This case holds a toy's AAA cell (10.5 × 44.5 mm at most), its switch and its wiring above splashing water, and carries the solar panel's arm; 100,000 a year. From the bottom middle of the cell bay's front face (x port, y aft, z up), it stands on hull ribs at z 0, with 8 mm tubes 7 deep at x ±12.5, y 7; the arm's 8 mm wide clip grips a 3.2 mm bar at y 20, z 26 and snaps on with 20 N. Contacts are 6 × 13 × 0.5 mm, one with a spring 4 mm long when fitted; the switch, 11.5 × 5.8 × 5, faces port at y −8.5, z 8; a lid at z 15 has 2 mm holes at (17, −18.5), (11, −3.2), (−16.5, −3.8) and (−17, −18.5); and a 1.3 mm door hooks in at the port end, with a 2.2 mm screw at x −27. A reversed cell must do no harm.

Cell bay and terminal room are one ABS moulding with 1.2 mm walls, both open upward so that one core forms them. The bay is 64 × 14 mm, the room 43 × 23.5 mm.

Beside each contact, shoulders stand about 0.5 mm proud at the cell's height, with a 6.4 mm gap between them. A cell's plus nub passes through, but the flat end of a reversed cell is stopped short, so no current flows.

The hinge bar sits between two cheeks 8.3 mm apart. A 20 N push at its middle gives 20 × 8.3 / 4 = 42 N·mm, about 13 MPa in the 3.2 mm bar.

Underneath, two hollow spigots with crush ribs push into the hull's tubes, so the case needs no screws. Four 1.8 mm pegs are heat-staked over the lid, which closes the wiring for good. Both ends of the bay are cored out from below to avoid sink marks, and each room has a 1.8 mm drain. At the starboard end, a hollow that ended level under the screw's recess would leave a lump over 3 mm thick and 4.3 mm high on both sides of it, which would sink. So the hollow rises beside the recess to 1.2 mm below the top, and to 1.2 mm below the door where that lies over it. The wall left round the recess is 1 mm: the core's steel beside it is then 0.7 mm thick at its tip, where a 1.2 mm wall would leave only 0.5 mm.

The model, in build123d:

```python
"""Battery case. As it leaves the mould, its four pegs stand plain; they are staked over the lid."""

from math import cos, radians, sin, tan
from build123d import *

WALL = 1.2
DRAFT, ROUND_DRAFT = 0.6, 1
PLAY = 0.2  # running fits, on the diameter
GRIP = 0.2  # push fits, on the diameter: taken up by crush ribs, or by a wall that springs
CRUSH_RIB_D = 0.9
LEAD_IN = 0.3
SIDES = (1, -1)  # port, starboard
PILOT_D = 1.7
CAPTIVE_L = 8
EAR_D = 6.8
SCREW_BOSS_D = 5
DRAIN_D = 1.8
RIB_X = 12.5
SPIGOT_D, SPIGOT_L, SPIGOT_Y, SPIGOT_GRIP = 8, 7, 7, 0.4  # two under the battery bay push into tubes on the long ribs
BAY_X, BAY_W, BAY_H, BAY_CORNER = 32, 14, 17.1, 3
TERMINAL_X, TERMINAL_L, TERMINAL_H, TERMINAL_CORNER = 21.5, 23.5, 15, 4
CELL_D, CELL_L, CELL_Z, CELL_PLUS_X = 10.3, 44.3, 11.5, -21.5  # AAA, IEC R03
SPRING_FITTED = 4
CONTACT_T = 0.5
CONTACT_W = 6
KEEPER_Z = 5.8
SHOULDER = 0.65  # stands proud beside each contact, so that a reversed cell's flat end can't reach the plus one
CELL_MINUS_X = CELL_PLUS_X + CELL_L
CONTACT_X = (CELL_MINUS_X + SPRING_FITTED, CELL_PLUS_X)  # the faces toward the cell
ROOM_X = (CELL_PLUS_X - CONTACT_T - 0.2, CONTACT_X[0] + CONTACT_T + 0.2)
CRADLE_X, WIRE_SLOT_X, WIRE_SLOT_W = 13, 6, 2.4
CASE_DRAINS = [(0, -10), (0, BAY_W / 2)]
PEGS, PEG_D, PEG_POST_D = [(17, -18.5), (11, -3.2), (-16.5, -3.8), (-17, -18.5)], 1.8, 3.3
PEG_HEAD_D, PEG_HEAD_H = 2.6, 1.3  # as staked
SWITCH_Y = -8.5
SWITCH_Z = 8
SWITCH_L = 11.5
SWITCH_H = 5.8
SWITCH_DEPTH = 5
SWITCH_FACE = TERMINAL_X - WALL - 0.2
WINDOW_W = 8.4
COVER_T, COVER_SEAM, COVER_SCREW_X, COVER_SEAT_Z, COVER_TAB_W, COVER_TAB_Z = 1.3, 0.4, -27, 15.3, 6, 16
COVER_END, COVER_NECK_X = ROOM_X[1] + WALL - 0.1, ROOM_X[0] - 2.5
BAR_D, BAR_Y, BAR_Z, BRACKET_X, BRACKET_T, BRACKET_R, BRACKET_FOOT_Z = 3.2, 20, 26, 4.3, 1.3, 2.4, 8


def level(z, way=1):
    """A sketch plane at height z that looks up or down; x runs the same way on both."""
    return Plane((0, 0, z), x_dir=(1, 0, 0), z_dir=(0, 0, way))


def pad(x, y, z, corner=0, draft=DRAFT, mode=Mode.ADD):
    """A drafted block between two x and two y: full size at z[0], narrower at z[1]."""
    way = 1 if z[1] > z[0] else -1
    with BuildPart() as block:
        with BuildSketch(level(z[0], way)):
            with Locations((sum(x) / 2, way * sum(y) / 2)):
                Rectangle(abs(x[1] - x[0]), abs(y[1] - y[0]))
        extrude(amount=abs(z[1] - z[0]), taper=draft)
        if corner:
            fillet(block.edges().group_by(Axis.Z)[1], corner)
    add(block.part, mode=mode)


def boss(at, d, z, draft=ROUND_DRAFT, mode=Mode.ADD):
    """A drafted round: diameter d at z[0], narrower at z[1]."""
    height, base = abs(z[1] - z[0]), (Align.CENTER, Align.CENTER, Align.MIN)
    with Locations(Plane((*at, z[0]), x_dir=(1, 0, 0), z_dir=(0, 0, z[1] - z[0]))):
        if draft:
            Cone(d / 2, d / 2 - height * tan(radians(draft)), height, align=base, mode=mode)
        else:
            Cylinder(d / 2, height, align=base, mode=mode)


def mouth(at, d, z, way):
    """The lead-in of a hole of diameter d that runs from height z along way."""
    boss(at, d + 2 * LEAD_IN, (z, z + way * (LEAD_IN + 0.1)), draft=45, mode=Mode.SUBTRACT)


def crush_ribs(radius, z, start=0, at=(0, 0), grip=GRIP, draft=2):
    """Three ribs that stand half the grip over a mating radius at z[0], and sink toward z[1]."""
    for angle in (radians(start + 120 * k) for k in range(3)):
        reach = radius + (grip - CRUSH_RIB_D) / 2
        boss((at[0] + reach * cos(angle), at[1] + reach * sin(angle)), CRUSH_RIB_D, z, draft=draft)


def web(outline, x, parting, mode=Mode.ADD):
    """An upright plate with a (y, z) outline between two x, drafted both ways from the height of the parting."""
    (x0, x1), box = sorted(x), outline.bounding_box()
    low, high = min(box.min.Y, parting) - 1, max(box.max.Y, parting) + 1
    below, above = ((parting - low) * tan(radians(DRAFT)), (high - parting) * tan(radians(DRAFT)))
    with BuildPart() as plate:
        extrude(Plane.YZ.offset(x0 - 1) * outline, amount=x1 - x0 + 2, dir=(1, 0, 0))
        with BuildSketch(Plane.XZ):
            Polygon((x0, parting), (x0 + below, low), (x1 - below, low), (x1, parting), (x1 - above, high), (x0 + above, high), align=None)
        extrude(amount=100, both=True, mode=Mode.INTERSECT)
    add(plate.part, mode=mode)


def about(middle, size):
    return middle - size / 2, middle + size / 2


def bracket_outline():
    """Side view of the two cheeks that carry the hinge bar."""
    with BuildSketch() as outline:
        with BuildLine():
            eye = ThreePointArc(*((BAR_Y + BRACKET_R * cos(radians(a)), BAR_Z + BRACKET_R * sin(radians(a))) for a in (-25, 60, 150)))
            Polyline(eye @ 1, (BAY_W, BAY_H), (BAY_W - 1, BAY_H), (BAY_W - 1, BRACKET_FOOT_Z), eye @ 0)
        make_face()
    return outline.sketch


def bracket():
    with BuildPart() as cheeks:
        web(bracket_outline(), about(0, 2 * (BRACKET_X + BRACKET_T)), TERMINAL_H)
        pad(about(0, 2 * BRACKET_X + 0.2), (BAY_W - 2, BAR_Y + BAY_W), (0, BAR_Z + BAR_D), mode=Mode.SUBTRACT)
    return cheeks.part


def case_rooms():
    """The terminal room and the cell's bay, with all that stands in them left out."""
    middle, lid_z = BAY_W / 2, TERMINAL_H - WALL
    with BuildPart() as rooms:
        pad(about(0, 2 * (TERMINAL_X - WALL)), (WALL - TERMINAL_L, 0), (TERMINAL_H, WALL), corner=TERMINAL_CORNER - WALL)
        pad(ROOM_X, (WALL + 0.1, BAY_W - WALL - 0.1), (BAY_H, WALL))
        for at in PEGS:
            boss(at, PEG_POST_D, (WALL, lid_z), mode=Mode.SUBTRACT)
        for side, face in zip(SIDES, CONTACT_X):
            # Seat of the switch, cradles of the cell, and shoulders and keepers of its contacts
            pad((SWITCH_FACE - SWITCH_DEPTH - WALL, TERMINAL_X), [SWITCH_Y + side * (SWITCH_L / 2 + y) for y in (-WALL, WALL)], (WALL, SWITCH_Z + 2), mode=Mode.SUBTRACT)
            for wall in SIDES:
                pad(about(side * CRADLE_X, WALL), [middle + wall * y for y in (1.5, middle)], (WALL, CELL_Z - 2.5), mode=Mode.SUBTRACT)
                pad((face + side * 2, face - side * SHOULDER), [middle + wall * y for y in ((CONTACT_W + PLAY) / 2, middle)], (WALL, BAY_H), mode=Mode.SUBTRACT)
                pad((face - side * 0.1, face - side * 1.2), [middle + wall * y for y in (CONTACT_W / 2 - 1, middle)], (WALL, KEEPER_Z), mode=Mode.SUBTRACT)
            pad(about(side * WIRE_SLOT_X, WIRE_SLOT_W), (-1, 2), (BAY_H, WALL + 1))
        pad((SWITCH_FACE - SWITCH_DEPTH - 0.1, SWITCH_FACE + 0.1), about(SWITCH_Y, SWITCH_L + 0.25), (SWITCH_Z + 3, SWITCH_Z - SWITCH_H / 2))
        with BuildSketch(Plane.YZ):
            with Locations((middle, CELL_Z)):
                Circle(CELL_D / 2 + 0.02)
        extrude(amount=CRADLE_X + WALL, both=True)
    return rooms.part


def case_hollows():
    """The two ends of the bay, cored out from below."""
    across, top = (WALL + 0.2, BAY_W - WALL - 0.2), BAY_H + COVER_T
    round_recess = 2 * (WALL - 0.2)  # a thinner wall, so that the core's steel beside it isn't too thin
    with BuildPart() as hollows:
        pad((ROOM_X[1] + WALL - 0.15, BAY_X - WALL - 0.1), across, (0, BAY_H + COVER_T - WALL), corner=0.7)
        pad((WALL + 0.2 - BAY_X, ROOM_X[0] - WALL + 0.15), across, (0, top - WALL), corner=1.6)
        # It rises on both sides of the screw's recess, and stays under the recess's floor and under the cover
        boss((COVER_SCREW_X, BAY_W / 2), EAR_D + 0.6 + round_recess, (top, COVER_SEAT_Z - WALL), mode=Mode.SUBTRACT)
        pad((COVER_SCREW_X, ROOM_X[0] + 1), about(BAY_W / 2, EAR_D + 0.3 + round_recess), (top, COVER_SEAT_Z - WALL), mode=Mode.SUBTRACT)
        pad((COVER_NECK_X - COVER_SEAM - WALL, ROOM_X[0] + 1), (0, BAY_W), (top, BAY_H - WALL), mode=Mode.SUBTRACT)
        boss((COVER_SCREW_X, BAY_W / 2), SCREW_BOSS_D - 0.4, (COVER_SEAT_Z, COVER_SEAT_Z - CAPTIVE_L - 0.6), mode=Mode.SUBTRACT)
    return hollows.part


def case_windows():
    """One for the switch's knob, and one through which the cover hooks under the roof of the bay's port end."""
    with BuildPart() as windows:
        pad((SWITCH_FACE, TERMINAL_X + 1), about(SWITCH_Y, WINDOW_W), (TERMINAL_H, SWITCH_Z - SWITCH_H / 2 + 0.5))
        pad((ROOM_X[1] - 1, COVER_END + COVER_SEAM), about(BAY_W / 2, COVER_TAB_W + 0.5), (BAY_H, COVER_TAB_Z - 0.5))
    return windows.part


staked = True

middle, top = BAY_W / 2, BAY_H + COVER_T
with BuildPart() as case:
    # The bay's two ends stand flush with its cover
    for end in (0, top):
        pad(about(0, 2 * BAY_X), (0, BAY_W), (TERMINAL_H, end), corner=BAY_CORNER)
    pad((COVER_NECK_X - COVER_SEAM, COVER_END + COVER_SEAM + 0.02), about(middle, 2 * BAY_W), (top, BAY_H), mode=Mode.SUBTRACT)
    pad(about(0, 2 * TERMINAL_X), (-TERMINAL_L, middle), (TERMINAL_H, 0), corner=TERMINAL_CORNER)
    chamfer(case.faces().sort_by(Axis.Z)[0].edges(), LEAD_IN)
    for at in ((side * RIB_X, SPIGOT_Y) for side in SIDES):
        boss(at, SPIGOT_D - PLAY / 2, (0, -SPIGOT_L), draft=DRAFT)
        chamfer(case.edges(Select.LAST).sort_by(Axis.Z)[0], LEAD_IN)
        crush_ribs(SPIGOT_D / 2, (0, 0.6 - SPIGOT_L), 90, at, SPIGOT_GRIP, DRAFT)
        boss(at, SPIGOT_D - 2 * WALL, (-SPIGOT_L, 0), mode=Mode.SUBTRACT)
    # Hinge bar between its cheeks
    add(bracket())
    with BuildSketch(Plane.YZ):
        with Locations((BAR_Y, BAR_Z)):
            Circle(BAR_D / 2)
    extrude(amount=BRACKET_X + BRACKET_T / 2, both=True)
    add(case_rooms(), mode=Mode.SUBTRACT)
    add(case_hollows(), mode=Mode.SUBTRACT)
    for at in CASE_DRAINS:
        boss(at, DRAIN_D, (0, WALL), draft=0, mode=Mode.SUBTRACT)
    for at in PEGS:
        boss(at, PEG_D, (TERMINAL_H - WALL, TERMINAL_H), draft=0)
        d = PEG_HEAD_D if staked else PEG_D
        boss(at, d, (TERMINAL_H, TERMINAL_H + PEG_HEAD_H * (PEG_HEAD_D / d) ** 2))
    add(case_windows(), mode=Mode.SUBTRACT)
    # Recess and pilot hole for the cover's screw
    boss((COVER_SCREW_X, middle), EAR_D + 0.6, (top, COVER_SEAT_Z), mode=Mode.SUBTRACT)
    pad((COVER_SCREW_X, ROOM_X[0] + 1), about(middle, EAR_D + 0.3), (top, COVER_SEAT_Z), mode=Mode.SUBTRACT)
    boss((COVER_SCREW_X, middle), PILOT_D, (COVER_SEAT_Z, COVER_SEAT_Z - CAPTIVE_L + 0.4), draft=0, mode=Mode.SUBTRACT)
    mouth((COVER_SCREW_X, middle), PILOT_D, COVER_SEAT_Z, -1)

result = case.part
```
